- Lid on top of a robot's turret. It holds down the light-coloured ring below it and carries a small lamp.
- Datum: where the ring's upper rim plane crosses the turret's axis. The plane tilts 17°; x points uphill, z along the axis.
- Ring's rim: an ellipse 98.3 x 94 in that plane, long axis uphill, centre 6.5 downhill. It is glued to the lid's underside.
- Four posts with M3 threads, 7 deep, stand parallel to the axis: at x = 22.3, y = ±22.3 their tops lie at z = −11.4; at x = −22.3, y = ±22.3 at z = −23.4.
- Lamp: an LED ring, Ø48 x 2.5, glued against the lid's underside, centred on the axis.
- Loads: screw tension, knocks from people. IP54.
- Yearly need: 400.

The lid has to reach posts of two heights from a tilted plane, which suits a moulding. PC-ABS takes knocks and paint.

The plate is 2.5 mm thick, measured along the axis, and follows the ring's ellipse, slightly smaller on top. Four bosses reach down to the posts, about 18 mm long uphill and 17 mm downhill. They stand parallel to the turret's axis, so the mould opens along it.

Each boss is hollow: a Ø6 well leads to a 2 mm floor with a Ø3.4 hole. One short M3 x 8 screw then fits all four places and grips 6 mm of thread. A sealing ring under its head keeps water out.

The bosses start at Ø9, so their walls are about 1.5 mm. Boss and well both widen upward by 1° per side, and the roots are rounded R1. The bosses leave the Ø48 lamp free.

The model, in build123d:

```python
"""Turret cap. Its origin lies on the turret's axis at the covers' seam, 46 below the brief's datum; x and z point the same way."""

import math
from dataclasses import dataclass
from functools import cache
from build123d import *

CLEAR = {2: 2.4, 2.5: 2.7, 3: 3.4, 4: 4.5, 5: 5.5, 6: 6.6, 8: 9}
GAP = 1
BAND_W = 12
BAND_T = 0.8
LINER_ROOM = 0.3
CORD = 1.5
GROOVE_DEPTH = 1.15
LAND_WALL = 3
GAP_SEAL_H = 4
COVER_WALL = 2.5
SLANT = 17
SEAM_GAP = 1
RIM_W = 5
SPOKE_T = 6
BEARING_W, SEAL_W, SPRING_H, FLANGE_RIM, FLANGE_LIP, CARRIER_LIP = 7, 4, 1, 5, 1, 2
CARRIER_FLANGE = 4
PLATE_T = 10
RING_ROOM = 5
MOTOR_RING_W = 4
RING_W = 3
RING_HUB_W = 3.5
AIR_GAP = 0.5
BOARD_POST = 9
SHORT_POST = 8
LONG_POST = 20
BOARD_T = 1.6
WELL_D, BOSS_D, BOSS_FLOOR, BOSS_ROOT, DRAFT = 6, 9, 2, 1, 1
PLUG_BODY = 2
SOCKET_H = 9.5
SHEATH_H = 5


@dataclass(eq=False)
class Size:
    """One size of joint module. z runs from the housing's front face to the cover, x toward the neck."""

    name: str
    d: float  # housing at its front face; band
    belly: float
    socket_d: float  # torque disc's rim in the neck
    neck_screws: int  # they hold the peak torque and the peak bending together by friction
    land_d: float  # torque disc's collar in the joint's lip seal
    rim_bore: float
    spoke_w: float
    beam_w: float
    hub_d: float
    hub_root: float  # radius at the hub's foot, where the arm's bending enters the spokes
    hub_screw: float
    hub_pcd: float
    output: float  # z of the gear's output face
    race_d: float  # crossed roller bearing
    bearing_d: float
    gear_flange: tuple  # diameter, from, to
    gear_end: float
    gear_screw: float
    gear_screws: int
    gear_pcd: float
    cup_d: float
    cam_w: float
    clip_groove: float
    pilot_d: float  # carrier in the housing
    seat_end: float
    stator_d: float
    rotor_d: float
    stack: float
    end_turns: float
    coil_bore: float
    journal: float
    brake_d: float
    brake_w: float
    brake_pcd: float
    plate_bore: float
    ring_room_d: float
    post_pcd: float
    lead_r: float  # the motor's three cores, which pass outside the brake
    lead_d: float
    board_d: float
    core_d: float  # 48 V cores in the output tube: 2.5 and 1.5 mm2, at the largest thin-wall size of ISO 6722
    bundle_d: float

    def __post_init__(self):
        self.flange_d, self.flange_front, self.mouth = self.gear_flange
        self.band_bore = self.d - 2 * BAND_T
        self.band_seat = self.band_bore - 2 * LINER_ROOM
        self.gap_seal_d, self.land_bore = self.land_d + 2 * GAP_SEAL_H, self.land_d - 2 * LAND_WALL
        self.groove_d, self.o_ring = self.socket_d - 2 * GROOVE_DEPTH, self.socket_d - 2 * CORD
        self.window_depth = SPOKE_T + self.hub_root / 2
        self.cover_seat = self.d - 2 * RIM_W
        self.skirt_d = self.flange_d + 0.4
        self.shoulder = self.mouth + CARRIER_FLANGE
        self.mouth_d = self.stator_d + 2
        self.ball_d = self.journal + 12  # 68 series
        self.seal_d = self.journal + 8
        self.shaft_d = self.journal + 3
        self.cam = self.gear_end - 1 - self.cam_w
        self.spring = self.gear_end + SEAL_W + FLANGE_LIP
        self.front_ball = self.spring + SPRING_H
        self.stator = max(self.gear_end + FLANGE_RIM + 2 + self.end_turns, self.front_ball + BEARING_W + 1)
        self.stator_end = self.stator + self.stack
        self.rear_ball = self.stator_end + self.end_turns + 2
        self.brake = self.rear_ball + BEARING_W + CARRIER_LIP
        self.plate = self.brake + self.brake_w
        self.deck = self.plate + PLATE_T
        self.plate_d = self.pilot_d - 1
        self.nose = self.flange_front + 0.5
        self.code_ring = self.plate + RING_ROOM - AIR_GAP - MOTOR_RING_W
        self.shaft_end = self.code_ring + MOTOR_RING_W
        self.tube_end = self.deck + AIR_GAP + RING_W + RING_HUB_W
        self.board = self.deck + BOARD_POST
        self.plug = self.board - SOCKET_H - 0.5 - PLUG_BODY - SHEATH_H
        self.board_top = self.board + BOARD_T


LARGE = Size(
    "Large", d=112, belly=117, socket_d=100, neck_screws=16, land_d=100, rim_bore=86, spoke_w=10, beam_w=6,
    hub_d=56, hub_root=3, hub_screw=6, hub_pcd=42,
    output=3, race_d=66, bearing_d=88, gear_flange=(106, 17, 26), gear_end=40,
    gear_screw=4, gear_screws=12, gear_pcd=98.5, cup_d=63, cam_w=10, clip_groove=22.9, pilot_d=91, seat_end=47,
    stator_d=85, rotor_d=51, stack=26, end_turns=8, coil_bore=55, journal=25,
    brake_d=71, brake_w=16, brake_pcd=65, plate_bore=82, ring_room_d=53, post_pcd=63,
    lead_r=37.5, lead_d=2.4, board_d=84, core_d=3, bundle_d=6.9)


@dataclass(frozen=True)
class Housing:
    """A barrel round a module, and a neck square to it that takes the next joint's torque disc."""

    size: Size
    neck: Size
    neck_z: float  # neck's axis behind the front face
    neck_x: float  # where the band's seat begins
    seam: float  # where the slanted rear face crosses the axis

    @property
    def reach(self):
        """From the barrel's axis to the next housing's front face."""
        return self.neck_x + BAND_W + GAP

    @property
    def neck_plane(self):
        return Plane((self.reach, 0, self.neck_z), x_dir=(0, 0, 1), z_dir=(1, 0, 0))


HEAD_HOUSING = Housing(LARGE, LARGE, neck_z=68, neck_x=59, seam=122)  # turret, shoulder and elbow head
SMALL_SEAM = 86
TURRET_SLEEVE = ((SEAM_GAP, 55.4, 0), (19, 52.9, -1.8), (36, 49.2, -4.8))
LIGHT_RING = (TURRET_SLEEVE[-1], (46, 47, -6.5))
TURRET_CAP = (LIGHT_RING[-1], (48.5, 46.3, -6.8))
CUT = Mode.SUBTRACT


def angles(count, start=None):
    """Evenly spaced angles; without a start they straddle 0."""
    return [(180 / count if start is None else start) + 360 * k / count for k in range(count)]


def polar(r, angle):
    return r * math.cos(math.radians(angle)), r * math.sin(math.radians(angle))


def bolt_circle(pcd, count, start=None):
    return [polar(pcd / 2, a) for a in angles(count, start)]


def slanted(z):
    """A plane parallel to the covers' seam, higher on the neck's side."""
    return Plane(Pos(0, 0, z) * Rot(0, -SLANT, 0))


def turned(outside, inside=None, mode=Mode.ADD, at=Plane.XY):
    """Revolves the section between two profiles of (r, z) about the plane's z."""
    inside = inside or [(0, outside[0][1]), (0, outside[-1][1])]
    with BuildSketch(Plane(at.origin, x_dir=at.x_dir, z_dir=-at.y_dir)) as section:
        with BuildLine():
            Polyline(*outside, *reversed(inside), close=True)
        make_face()
    revolve(section.sketch, Axis(at.origin, at.z_dir), mode=mode)


def post_holes(s):
    return bolt_circle(s.post_pcd, 4)


def post_length(x):
    """The cover's end is slanted, so the posts on the neck's side are the longer ones."""
    return LONG_POST if x > 0 else SHORT_POST


def seam_ellipse(r, mode=Mode.ADD):
    Ellipse(r / math.cos(math.radians(SLANT)), r, mode=mode)


def slanted_cones(rows):
    """Straight flanks between rows of (height, radius) that lie parallel to the seam."""
    with BuildPart() as part:
        for z, r in rows:
            with BuildSketch(slanted(z)):
                seam_ellipse(r)
        loft(ruled=True)
    return part.part


@cache
def hood(rows, edge=0, wall=0):
    """A cover's outside over its seam, as a solid; with a wall, the room inside it. Without an edge radius its last row is a plain flat top."""
    rows = [(z, r - wall, x) for z, r, x in rows]
    if edge:
        (brow, brow_r, _), (top, flat_r, _) = rows[-2:]
        bevel = [(brow - 0.8 * wall, brow_r + 0.25 * wall), (top - wall, flat_r + 0.8 * wall)]
        rows[-2:] = [(*bevel[0], 0)]
    with BuildPart() as part:
        for z, r, x in rows:
            with BuildSketch(slanted(z)), Locations((x, 0)):
                seam_ellipse(r)
        loft()
        if edge:
            add(slanted_cones(bevel))
            fillet(part.edges().filter_by(slanted(0)).group_by(Axis((0, 0, 0), slanted(0).z_dir))[1], edge - wall)
    return part.part


def boss_feet(s):
    """Where a cover's bosses stand on the posts, measured from the seam."""
    seam = HEAD_HOUSING.seam if s is LARGE else SMALL_SEAM
    return [(x, y, s.board_top + post_length(x) - seam) for x, y in post_holes(s)]


@cache
def bosses(s, top):
    """Four drafted screw bosses that end inside the cover's end wall."""
    with BuildPart() as part:
        for foot in boss_feet(s):
            turned([(BOSS_D / 2, 0), (BOSS_D / 2 + 40 * math.tan(math.radians(DRAFT)), 40)], at=Plane(foot))
        split(bisect_by=slanted(top - COVER_WALL + 0.5), keep=Keep.BOTTOM)
    return part.part


@cache
def wells(s):
    """The drafted wells and holes for the cover's screws."""
    r, hole = WELL_D / 2, CLEAR[3] / 2
    with BuildPart() as part:
        for foot in boss_feet(s):
            mouth = (r + 40 * math.tan(math.radians(DRAFT)), BOSS_FLOOR + 40)
            turned([(hole, 0), (hole, BOSS_FLOOR), (r, BOSS_FLOOR), mouth], at=Plane(foot))
    return part.part


def bossed_cap():
    with BuildPart() as part:
        add(hood(TURRET_CAP))
        add(bosses(LARGE, TURRET_CAP[-1][0]))
        fillet(part.edges(Select.NEW), BOSS_ROOT)
    return part.part


with BuildPart() as part:
    add(bossed_cap())
    add(wells(LARGE), mode=CUT)

result = part.part
```
